Inner half of the thigh of a toy robot's passive leg, which swings 12° each way.

Datum: hip axis at the leg's seam; x rearward, y up, z inboard (mm).

- Hip stub: 9.8 round with flats 8 apart facing fore and aft, from a shoulder at z 11.4 to z 3.6. It is pushed in from inboard and must turn with the thigh.
- Coupling rod: 4 mm, at (0, -10.5), entering to z 8; it swivels 7.5° and pushes fore and aft with 238 N.
- Link: pivots in the pelvis at (10, -9.5); its 6.4 eye reaches from z 0.8 to 11.2 and must stay clear.
- Shin: a 6.9 sleeve on the knee axis, (0, -50), inside a fork whose floor is at z 10.3. From there a 20 mm round boss on the same axis stands inboard, to z 17.3.
- Outer half: two 2.2 tapping screws from outboard, at (-6.6, -23.4) and (0, -17). Round each, its sleeve has a socket 4.56 wide and 1 deep for the end of this half's boss.
- Two 1.1 mm leads leave inboard near (8.5, 1).
- Pelvis: its side stands at z 11.7, and rounds away below y -3.

White, 200,000 a year.

Everything from the pelvis enters this half from inboard, along the direction in which a mould can pull. So it is an ABS injection moulding with a 1.6 mm wall, and all its sockets run that way.

The stub's socket sits in a 12.8 mm boss. It tapers with the stub, has 0.1 mm of play and opens in a 25 degree funnel for blind assembly. The rod bears in a steel bush, pressed into a solid block from inboard and centred 0.1 mm below the rod. The ABS alone would not do. A long bore would jam when the rod swivels, and a land 1 mm long would take 238 / (1 x 4) = 60 MPa, where ABS yields at about 45 MPa, and its flat sides would touch the round rod only along a line. A longer land would not help, because the rod bears on its edge when it swivels. The bush is turned from C45 steel, 6 mm wide and 2.5 mm long, and its bore is 4.4 mm wide in the middle and rounds away to both ends at a radius of 3 mm, which also lets the rod in. So the rod always bears within 3 x sin 7.5° = 0.4 mm of the bush's middle, steel on steel. That leaves 238 / (2.5 x 6) = 16 MPa on the ABS, and 16 x (1 + 6 x 0.4 / 2.5) = 31 MPa at one end of the bush when the rod swivels, which has to be tested. The block is 2.4 mm thick in front of the bush, but only 1.4 mm behind it, at the link's slot. As a beam 6 mm long and 5.4 mm deep, held at both ends, this wall bends under 238 x 6 / 24 = 60 N mm in its middle, which is 60 x 6 / (5.4 x 1.4²) = 34 MPa and belongs in the same test. At its ends it bends under twice as much, but there it is 5 mm thick. The bush rests on a ledge at z 9.75 and ends at z 12.25, 0.4 mm short of the pelvis, which keeps it in, so a light press is enough. The rod can still swivel, as it needs 10 / cos 7.5° - 6 = 4.1 mm, and 10.5 / cos 12° - 10.5 = 0.2 mm more to sink as the leg swings.

A curved slot, 6.8 mm wide, clears the link's eye over 12.5 degrees each way. The tongue at the knee ends at z 9.8, 0.5 mm short of the fork. The back of the knee is open for the link, and the leads lie in a notch that is open to the rim.

The model, in CadQuery, with the seat for the bush:

```python
"""Right thigh inner. Heights are from the ground, so the hip axis is at y = 142; x and z start from the hip axis at the seam."""

import math
import cadquery as cq

WALL = 1.6
DRAFT = 1.0  # degrees, walls
PIN_DRAFT = 0.6  # degrees, bosses and ribs
SHUT_OFF = 3.0  # degrees, edges of notches on which cavity and core shut
FAR = 40  # beyond every shell, along its pull
SPIGOT = 1.0  # a boss stands so far into the opposite sleeve
SMALL_SCREW = dict(pilot=1.75, boss=4.4, sleeve=6.9)
BEARING_PLAY = 0.15
LEG_X = 29  # seam of each leg
HIP = (0, 142)
KNEE = (0, 92)
STRIDE = 12  # degrees each way
CRANK = (10, -9.5)  # short side of the leg's parallelogram
LINK_TOP = (HIP[0] + CRANK[0], HIP[1] + CRANK[1])
ROD_Z = 131.5
THIGH = [(94.6, -17.3, 8.6, 14.6, 13.8, 3.3), (96.2, -18.6, 9.5, 16, 15, 3.3), (101, -18, 10.2, 16, 15, 3.2), (113, -17, 13.5, 15.6, 14.3, 3),
         (123, -16.6, 16.6, 15.3, 13, 2.8),
         (128, -16.5, 17.6, 14.5, 12.2, 2.8), (134, -16.2, 17.8, 11.9, 11.1, 2.8), (140, -15.3, 17.2, 11.2, 9.8, 2.8)]
THIGH_TOP = 153
TONGUE = [(-13.5, 99), (-13, 93), (-9.5, 84.8, 5), (7.3, 84.8, 7), (7.3, 99)]
TONGUE_W = 9.8
KNEE_D = 20
KNEE_GAP = 0.5
THIGH_NOTCH_TOP = 123.3  # behind the knee, at its floor
THIGH_SCREWS = [(-6.6, 118.6), (0, 125)]  # driven through the outer half
WIRE_WAY = (8.5, 143)  # the motor leads cross from thigh to pelvis here, in a notch that is open to the rim
WIRE_WAY_W = 2.5  # at its narrow end
LINK_W = (0.8, 6.4)  # the link lies so far inboard of the seam
LINK_EYE = 6.4


def polar(at, r, degrees):
    return at[0] + r * math.cos(math.radians(degrees)), at[1] + r * math.sin(math.radians(degrees))


STUB_D = 10
STUB_FLATS = 8
STUB_SHOULDER = 17.6
ROD_D = 4
ROD_BUSH = (6, 2.5)  # of steel, pressed in from inboard: diameter, length
ROD_BUSH_W = 9.75  # the ledge that it rests on, from the seam


def slope(degrees):
    return math.tan(math.radians(degrees))


def rect(x0, x1, y0, y1, r=0):
    return [(x0, y0, r), (x1, y0, r), (x1, y1, r), (x0, y1, r)]


def outline(corners, z=0, grow=0):
    """A closed wire through counterclockwise corners (x, y, radius), grown all round."""
    points = [cq.Vector(c[0], c[1], 0) for c in corners]
    bends = []
    for k, p in enumerate(points):
        u, v = (p - points[k - 1]).normalized(), (points[(k + 1) % len(points)] - p).normalized()
        bend = math.atan2(u.cross(v).z, u.dot(v))
        p = p + cq.Vector(u.y + v.y, -u.x - v.x, 0) * (grow / (1 + u.dot(v)))
        r = max(corners[k][2] + grow, 0.1) if corners[k][2:] and corners[k][2] else 0
        run = r * math.tan(abs(bend) / 2)
        bends.append((p - u * run, p + (v - u).normalized() * (r / math.cos(bend / 2) - r) if r else None, p + v * run))
    path = cq.Workplane("XY", origin=(0, 0, z)).moveTo(bends[-1][2].x, bends[-1][2].y)
    for start, middle, end in bends:
        path = path.lineTo(start.x, start.y)
        if middle is not None:
            path = path.threePointArc((middle.x, middle.y), (end.x, end.y))
    return path.close().val()


def prism(corners, z0, z1, draft, grow=0.0):
    """The outline at z0, drawn out to z1; a positive draft widens it on the way."""
    ends = [outline(corners, z0, grow), outline(corners, z1, grow + abs(z1 - z0) * slope(draft))]
    return cq.Workplane(obj=cq.Solid.makeLoft(ends, True))


def notch(corners, deep):
    """A notch in a shell's rim: the outline is its floor, from which it widens to past the seam."""
    return prism(corners, deep, -1, SHUT_OFF)


def turned(profile, at=(0, 0)):
    """A profile of (radius, z) revolved about an upright axis."""
    plane = cq.Plane(origin=(*at, 0), xDir=(0.8, 0.6, 0), normal=(0.6, -0.8, 0))
    return cq.Workplane(plane).polyline(profile).close().revolve(360, (0, 0), (0, 1))


def post(at, d, z0, z1, draft):
    """A round post of diameter d at z0; a positive draft widens it toward z1."""
    return turned([(0, z0), (d / 2, z0), (d / 2 + abs(z1 - z0) * slope(draft), z1), (0, z1)], at)


def pilot(at, screw=SMALL_SCREW):
    """The hole of a tapping screw, from its mouth at the seam; it narrows, for draft."""
    r, deep = screw["pilot"] / 2, 9 * screw["pilot"]
    return turned([(0, -2), (r, -2), (r, 0), (r - deep * slope(PIN_DRAFT), deep), (0, deep)], at)


def boss(at, screw=SMALL_SCREW):
    """A boss for a tapping screw, cored down to the wall."""
    return post(at, screw["boss"], -SPIGOT, FAR, PIN_DRAFT).cut(pilot(at, screw))


def spigot(at, screw=SMALL_SCREW):
    """The end of a boss that enters the opposite sleeve, with a lead-in on both edges."""
    r, hole = screw["boss"] / 2, screw["pilot"] / 2
    return turned([(hole, 0), (r, 0), (r, 0.3 - SPIGOT), (r - 0.3, -SPIGOT), (hole + 0.2, -SPIGOT), (hole, 0.2 - SPIGOT)], at)


def dome(row, tip):
    """Rows that close a skin from this row up to the height tip."""
    y, x0, x1, d0, d1, n = row
    middle, half = (x0 + x1) / 2, (x1 - x0) / 2
    return [(y + (tip - y) * math.sqrt(1 - f * f), middle - half * f, middle + half * f, d0 * f, d1 * f, n)
            for f in (0.93, 0.8, 0.6, 0.4, 0.2)]


def count_to(values, limit):
    """How many of the rising values lie at or below the limit."""
    return sum(value <= limit for value in values)


def running(lengths):
    """The distance from the start to each point, given the lengths between them."""
    run = [0]
    for length in lengths:
        run.append(run[-1] + length)
    return run


def blend(rows):
    """Rows at fine steps, on curves that pass through the given ones and never overshoot them."""
    steps = [math.hypot(b[0] - a[0], max(abs(v - u) for u, v in zip(a[1:5], b[1:5]))) for a, b in zip(rows, rows[1:])]
    rates = [[(v - u) / h for u, v in zip(a, b)] for a, b, h in zip(rows, rows[1:], steps)]
    slopes = [rates[0], *([2 * p * q / (p + q) if p * q > 0 else 0 for p, q in zip(a, b)] for a, b in zip(rates, rates[1:])), rates[-1]]
    fine = []
    for k, h in enumerate(steps):
        for t in (i / math.ceil(h * 8) for i in range(math.ceil(h * 8))):
            fine.append([(1 + 2 * t) * (1 - t) ** 2 * a + t * (1 - t) ** 2 * h * p + t * t * (3 - 2 * t) * b + t * t * (t - 1) * h * q
                         for a, b, p, q in zip(rows[k], rows[k + 1], slopes[k], slopes[k + 1])])
    return [*fine, list(rows[-1])]


def sunk(fine, inset):
    """The rows of a surface that lies so far under the given one."""
    if not inset:
        return fine
    heights, out = [r[0] for r in fine], []
    low, high = heights[0] + inset, heights[-1] - inset
    for y in (low + (high - low) * (h - heights[0]) / (heights[-1] - heights[0]) for h in heights):
        near = [(r, math.sqrt(max(inset**2 - (r[0] - y) ** 2, 0)))
                for r in fine[max(count_to(heights, y - inset) - 1, 0):count_to(heights, y + inset) + 1]]
        sizes = [s * min(s * r[i] - reach for r, reach in near) for i, s in ((1, -1), (2, 1), (3, 1), (4, 1))]
        out.append([y, *sizes, *fine[count_to(heights, y) - 1][5:]])
    return out


def section(row, tilt):
    """The arch of the inner half at a row. Its feet lie just past the seam, and its sides lean in for draft."""
    y, x0, x1, deep, n = *row[:3], max(row[3], 0.6) + 1, row[5]
    middle, wide, lean = (x0 + x1) / 2, (x1 - x0) / 2, slope(1.5 * DRAFT) * deep
    fine = []
    for k in range(401):
        t = k * math.pi / 400
        rise = math.sin(t) ** (2 / n) if 0 < k < 400 else 0
        fine.append(cq.Vector(middle + (wide - lean * (rise - 1 / deep)) * math.copysign(abs(math.cos(t)) ** (2 / n), math.cos(t)),
                              y + tilt * (deep * rise - 1), deep * rise - 1))
    run = running((b - a).Length for a, b in zip(fine, fine[1:]))
    spots = [(count_to(run, s := run[-1] * k / 14) - 1, s) for k in range(1, 14)]
    points = [fine[0], *(fine[i] + (fine[i + 1] - fine[i]) * ((s - run[i]) / (run[i + 1] - run[i])) for i, s in spots), fine[-1]]
    ways = [cq.Vector(-lean, way * tilt * deep, way * deep).normalized() * (run[-1] / 14) for way in (1, -1)]
    arch = cq.Edge.makeSpline(points, tangents=ways, parameters=list(range(15)), scale=False)
    return cq.Wire.assembleEdges([arch, cq.Edge.makeLine(points[-1], points[0])])


def skin(rows, inset=0.0):
    """The inner half of a smooth body through rows, with draft on both its ends; with inset, the same under a wall that thick."""
    fine = sunk(blend(rows), inset)
    run = running(math.hypot(b[0] - a[0], 1.5 * max(abs(v - u) for u, v in zip(a[1:5], b[1:5]))) for a, b in zip(fine, fine[1:]))
    count, arches = min(3 * len(rows), 30), []
    for k in range(count + 1):
        i = min(count_to(run, run[-1] * k / count), len(run) - 1) - 1
        t = (run[-1] * k / count - run[i]) / (run[i + 1] - run[i])
        row = [a + (b - a) * t for a, b in zip(fine[i], fine[i + 1])]
        arches.append(section(row, slope(DRAFT) * (1 - 2 * (row[0] - fine[0][0]) / (fine[-1][0] - fine[0][0]))))
    above_seam = cq.Workplane("XY").box(600, 600, 100, centered=(True, True, False))
    return cq.Workplane(obj=cq.Solid.makeLoft(arches)).intersect(above_seam)


def thigh_body(inset=0.0):
    return (
        skin(THIGH + dome(THIGH[-1], THIGH_TOP), inset)
        .union(prism(TONGUE, 0, TONGUE_W - inset, -DRAFT, -inset))
        .cut(post(KNEE, KNEE_D + 2 * (KNEE_GAP + inset), TONGUE_W - inset, FAR, DRAFT))
    )


def thigh_notches():
    """The back of the knee is open for the link, its underside for the motor leads, and the inner half lets those out at the hip."""
    y, z = WIRE_WAY
    top = THIGH_NOTCH_TOP
    knee = notch([(-8.9, 80), (24, 80), (24, top), (7.1, top), (7.1, 104), (-8.9, 104)], LINK_W[1] + 0.6)
    return [knee, notch(rect(y - WIRE_WAY_W / 2, 24, z - WIRE_WAY_W / 2, z + WIRE_WAY_W / 2, 1), 13)]


def swept_slot(at, d, z0, z1):
    """The slot in a thigh that clears a pin of the pelvis over the whole stride."""
    r, angle = math.dist(at, HIP), math.degrees(math.atan2(at[1] - HIP[1], at[0] - HIP[0]))
    first, last = angle - STRIDE - 0.5, angle + STRIDE + 0.5
    inner, outer = r - d / 2, r + d / 2
    return (
        cq.Workplane("XY", origin=(0, 0, z0))
        .moveTo(*polar(HIP, outer, first))
        .threePointArc(polar(HIP, outer, angle), polar(HIP, outer, last))
        .threePointArc(polar(polar(HIP, r, last), d / 2, last + 90), polar(HIP, inner, last))
        .threePointArc(polar(HIP, inner, angle), polar(HIP, inner, first))
        .threePointArc(polar(polar(HIP, r, first), d / 2, first - 90), polar(HIP, outer, first))
        .close()
        .extrude(z1 - z0)
    )


def knee_hole():
    """Runs on the shin's sleeve, whose draft it follows."""
    return post(KNEE, SMALL_SCREW["sleeve"] + 2 * (3 + SPIGOT) * slope(PIN_DRAFT) + BEARING_PLAY, 3, TONGUE_W + 1, PIN_DRAFT)


def stub_key(z0, z1, play=0.0, draft=-PIN_DRAFT):
    """The stub's end, which tapers from its shoulder at z0. Its two flats face fore and aft, and leave it its full height against splay."""
    flats = rect(HIP[0] - STUB_FLATS / 2, HIP[0] + STUB_FLATS / 2, HIP[1] - STUB_D, HIP[1] + STUB_D)
    return post(HIP, STUB_D - 0.2 + play, z0, z1, draft).intersect(prism(flats, z0, z1, draft, play / 2))


def rod_seat():
    """Takes the steel bush that the coupling rod bears in, with a lead-in; beyond its ledge the rod's end has room to swivel."""
    r, room, end = ROD_BUSH[0] / 2 - 0.01, ROD_D / 2 + 0.6, ROD_BUSH_W + ROD_BUSH[1]
    return turned([(0, 6), (room + (ROD_BUSH_W - 6) * slope(PIN_DRAFT), 6), (room, ROD_BUSH_W), (r, ROD_BUSH_W), (r, end), (r + 0.2, end + 0.3),
                   (r + 0.3, 16), (0, 16)], (0, ROD_Z - 0.1))  # the rod sinks in it as the leg swings


def make_right_thigh_inner():
    key = LEG_X - STUB_SHOULDER
    frame = prism(rect(-5.4, 6, THIGH_SCREWS[1][1] + 1.5, HIP[1] - 4.5), 7.5, FAR, PIN_DRAFT)  # backs the rod's bush
    hollow = thigh_body(WALL).cut(post(HIP, STUB_D + 2.8, 5, FAR, PIN_DRAFT)).cut(frame)
    for at in THIGH_SCREWS:
        hollow = hollow.cut(boss(at))
    shell = thigh_body().cut(hollow)
    for at in THIGH_SCREWS:
        shell = shell.union(spigot(at))
    shell = shell.cut(stub_key(key, 3, 0.1)).cut(stub_key(key - 1.2, key + 1, 0.1, 25))  # with a lead-in
    shell = shell.cut(rod_seat()).cut(swept_slot(LINK_TOP, LINK_EYE + 0.4, 3, FAR))
    for opening in [knee_hole(), *thigh_notches()]:
        shell = shell.cut(opening)
    return shell


result = make_right_thigh_inner()
```
